Each rod pivot of a robot's levelling linkage turns on a pin that sticks out from one side of a plate. Something on the other side has to pull the pin tight.

- Plate: 16 mm thick, with a Ø30 hole.
- Pin: its Ø37 collar bears on the far face. Its shank ends 0.5 mm short of the near face and has an M8 thread, 20 mm deep.
- Screw: M8 countersunk, tightened to about 15 kN. Its head must not stand out.
- The rod pulls sideways on the pin with up to 3 kN, 31 mm out from the far face, and reverses.
- Fitters undo it to change bearings.
- Four per robot, 800 a year.

The pin must not rock. The rod's pull makes 3 kN × 31 mm = 93 N m. With 5 kN of clamping the pin would tip right over the collar's edge, 18.5 mm out. For the collar to stay seated all round, the lever is only (37² + 30²) / (8 × 37) = 7.7 mm, which asks for about 12 kN. The 15 kN from the M8 is 1.2 times that, provided that all of it reaches the plate. The shank's 0.5 mm gap sees to this. With so little to spare, the screw must be tightened with a torque wrench.

So the cap is a stiff round washer, turned from C45 bar. At Ø55 it overlaps the hole by 12.5 mm all round. At 8 mm thick, shear round the hole's edge is 15,000 / (π × 30 × 8) = 20 MPa. Bending is harder on it. The head presses at a mean radius of 6.7 mm and the plate holds at 15 mm, which makes 15,000 × 8.3 / π = 40,000 N mm across a diameter. On (55 − 9) × 8² / 6 = 490 mm³ that is about 80 MPa, and some three times as much at the edge of the screw's hole, still below the 300 MPa or so at which C45 yields.

A 90° countersink takes the head flush and leaves 3.5 mm of metal below it. The outer edge has a 1.5 mm chamfer.

CAD program (FreeCAD, mm):

```python
"""Pin cap."""

import FreeCAD as App
import Part
from FreeCAD import Vector

CLEAR = {3: 3.4, 4: 4.5, 5: 5.5, 6: 6.6, 8: 9, 10: 11, 12: 13.5, 16: 17.5, 20: 22}
SUNK_HEAD = 2.24  # ISO 10642 head, in diameters
CAP_D = 55
CAP_T = 8


def section(points):
    """Half section of a round piece, as radius and height."""
    corners = [Vector(r, 0, z) for r, z in points]
    return Part.Face(Part.makePolygon(corners + corners[:1]))


def cap_section(d, screw):
    """An end washer with the seat of a countersunk screw."""
    sink = (SUNK_HEAD * screw - CLEAR[screw]) / 2
    chamfer = 1.5
    return [
        (CLEAR[screw] / 2, 0),
        (d / 2, 0),
        (d / 2, CAP_T - chamfer),
        (d / 2 - chamfer, CAP_T),
        (SUNK_HEAD * screw / 2, CAP_T),
        (CLEAR[screw] / 2, CAP_T - sink),
    ]


PIN_CAP = cap_section(CAP_D, 8)

result = section(PIN_CAP).revolve(Vector(0, 0, 0), Vector(0, 0, 1), 360)
Part.show(result)
```
